- Carries an opening cord along the back of a gloved finger, between two joints.
- Datum: the glove's surface at the top of the finger, midway along the guide.
- The same part must suit places where the gloved finger has 9.8 mm and 9.0 mm radius.
- Cord: 2 mm braid, up to 25 N, running along the finger 3.6 mm above the glove.
- The nearest joint line is 11 mm from the datum. Joints bend 90°, so the cord turns down at the guide's ends.
- Must brush clean of chalk.
- 120 a year.

One shape has to sit on two finger sizes, so the underside is hollowed to 9.4 mm radius, between the two. The soft knit takes up the difference.

The base is 21 mm long, which uses nearly all the room to the nearest joint line, and 10.5 mm wide. That gives the bond its area and resists tipping when the cord pulls down at one end. It is 2.4 mm thick at the crown.

The cord runs in an 11 mm tunnel in the middle. Its bore is 2.5 mm high and narrows from 3.8 mm at the foot to 2.8 mm, so the 2 mm cord runs free and a brush passes through. The roof is 1 mm thick.

Sintered PA12 is slippery enough for the braid and needs no mould. The tunnel is printed upward, and tumbling eases its mouths. The cord doesn't turn there, though: the tunnel's floor is only 0.1 mm above the base's crown, so a bent joint draws the cord down over the base's ends, 5 mm beyond the mouths. Square ends would fray the cord, and tumbling alone rounds them too little to prevent it, so the upper edge of both ends is rounded to 1.5 mm radius. That leaves 0.9 mm of upright end face below the crown, and the bond keeps its whole length.

The model, in OpenSCAD:

```openscad
// Long guide.

$fn = 96;
eps = 0.01;

GUIDE_W = 10.5;
GUIDE_T = 2.4;
GUIDE_CROWN = 22;
GUIDE_SEAT = 9.4;
GUIDE_END_R = 1.5;  // a bent joint draws the cord down over the base's ends
LONG_GUIDE = [21, 11];
TUNNEL = [7, 4.8, 6];  // wide at the foot, wide at the top, high
TUNNEL_BORE = [3.8, 2.8, 5];

module tunnel_section(size, foot, corner) {
    wide = size[0];
    narrow = size[1];
    high = size[2];
    lean = atan((wide - narrow) / 2 / (high - foot));
    corner_x = narrow / 2 - corner * tan((90 - lean) / 2);
    hull() {
        polygon([[-wide / 2, foot], [wide / 2, foot], [0, high]]);
        for (side = [-1, 1])
            translate([side * corner_x, high - corner])
                circle(corner);
    }
}

// A disc about the x axis, its rims rounded
module crown(base) {
    rotate([0, 90, 0])
        rotate_extrude($fn = 360)
            hull() {
                translate([0, -base / 2])
                    square([GUIDE_CROWN - GUIDE_END_R, base]);
                for (side = [-1, 1])
                    translate([GUIDE_CROWN - GUIDE_END_R, side * (base / 2 - GUIDE_END_R)])
                        circle(GUIDE_END_R);
            }
}

module guide_base(base) {
    difference() {
        intersection() {
            cube([base + 2 * eps, GUIDE_W, GUIDE_W], center = true);
            translate([0, 0, GUIDE_T - GUIDE_CROWN])
                crown(base);
        }
        translate([0, 0, -GUIDE_SEAT])
            rotate([0, 90, 0])
                cylinder(r = GUIDE_SEAT, h = base + 4 * eps, center = true, $fn = 360);
    }
}

module make_guide(base, tunnel) {
    difference() {
        union() {
            guide_base(base);
            rotate([90, 0, 90])
                linear_extrude(tunnel, center = true)
                    tunnel_section(TUNNEL, GUIDE_T - 0.5, 1);
        }
        rotate([90, 0, 90])
            linear_extrude(tunnel + 2 * eps, center = true)
                tunnel_section(TUNNEL_BORE, GUIDE_T + 0.1, 0.9);
    }
}

make_guide(LONG_GUIDE[0], LONG_GUIDE[1]);
```
